A rail robot hangs from wheeled bogies that turn up to 15° each way about an upright pin. Measured down from the top of the bogie's bed, the pin passes the bed (0 to 17 mm, bore 12 with a 4 mm keyway, and a recess 18 wide and 3 deep at the top that it may not stand out of), a seal sleeve to 24.5, a 6201 bearing to 34.5, a spacer to 54.5 and a second 6201 to 64.5. The wheels push along the rail 89 mm above the bed's top, with 170 N at the drive's peak and 324 N in a dry skid. The tunnel is damp, and 180 pins are needed a year.

Bending governs this pin. In a skid 324 N acts 119 mm above the middle of the upper bearing: 38 N m. The bearings fix the diameter at 12 mm, whose section modulus is 170 mm³, so the stress is 226 MPa. An ordinary free-cutting stainless would be near its yield, and I choose tempered 42CrMo4.

The pin is turned against the tailstock. A head, 17 x 3 mm, lies in the bed's recess, and a lock nut on M10 x 1 below the lower bearing clamps bed, sleeve, spacer and inner rings together. The 8.4 mm relief before the thread lies at the lower bearing's far end, where the bending has died away.

A key slot, 10 long and 2.5 deep, makes the pin turn with the bed, so the motion stays in the bearings. The pin is zinc-plated against the damp, and its seat is turned to allow for the coating.

The model, in OpenSCAD:

```openscad
// Swivel pin, modelled head down: z = 0 is the bed's top, and z runs down the pin to its thread.
// BED_TOP, SWIVEL_BEARING_Z and SWIVEL_NUT_Z instead count upward, from a level 19 mm below the bed's top.

$fn = 96;

AXLE_D = 12;
AXLE_HEAD_D = 17;
AXLE_HEAD_T = 3;
AXLE_THREAD = 10;
THREAD_L = 13;
RELIEF_W = 2;
WHEEL_BEARING = [12, 32, 10];  // 6201
BEARING_PAIR = 2 * WHEEL_BEARING[2];
KEY_W = 4;
KEY_L = 10;
KEY_SUNK = 2.5;
HUB_KEY_Z = 10;
BED_TOP = 19;
SWIVEL_BEARING_Z = -5.5;
SWIVEL_SPACER = 20;  // with the bearings 30 apart, the upper one takes 5 times the tyres' force: 0.85 kN at the drive's peak, 1.6 kN in a skid, of its static 3.1
SWIVEL_NUT_Z = SWIVEL_BEARING_Z - BEARING_PAIR - SWIVEL_SPACER;
SWIVEL_GRIP = BED_TOP - SWIVEL_NUT_Z;
LEAD_IN = 0.5;

module shaft(grip) {
    head_r = AXLE_HEAD_D / 2;
    axle_r = AXLE_D / 2;
    relief_r = (AXLE_THREAD - 1.6) / 2;
    thread_r = AXLE_THREAD / 2;
    end = grip + THREAD_L;

    rotate_extrude()
        polygon([
            [0, 0],
            [head_r - LEAD_IN, 0],
            [head_r, LEAD_IN],
            [head_r, AXLE_HEAD_T],
            [axle_r, AXLE_HEAD_T],
            [axle_r, grip - RELIEF_W - LEAD_IN],
            [axle_r - LEAD_IN, grip - RELIEF_W],
            [relief_r, grip - RELIEF_W],
            [relief_r, grip],
            [thread_r, grip],
            [thread_r, end - LEAD_IN],
            [thread_r - LEAD_IN, end],
            [0, end]
        ]);
}

// The slot for a key in the -x side of a shaft.
module key_slot(d, z, sunk = KEY_SUNK, length = KEY_L, width = KEY_W) {
    translate([sunk - d / 2, 0, z])
        rotate([0, -90, 0])
            linear_extrude(KEY_W)
                hull()
                    for (side = [-1, 1])
                        translate([side * (length - width) / 2, 0])
                            circle(d = width);
}

difference() {
    shaft(SWIVEL_GRIP);
    key_slot(AXLE_D, HUB_KEY_Z);
}
```
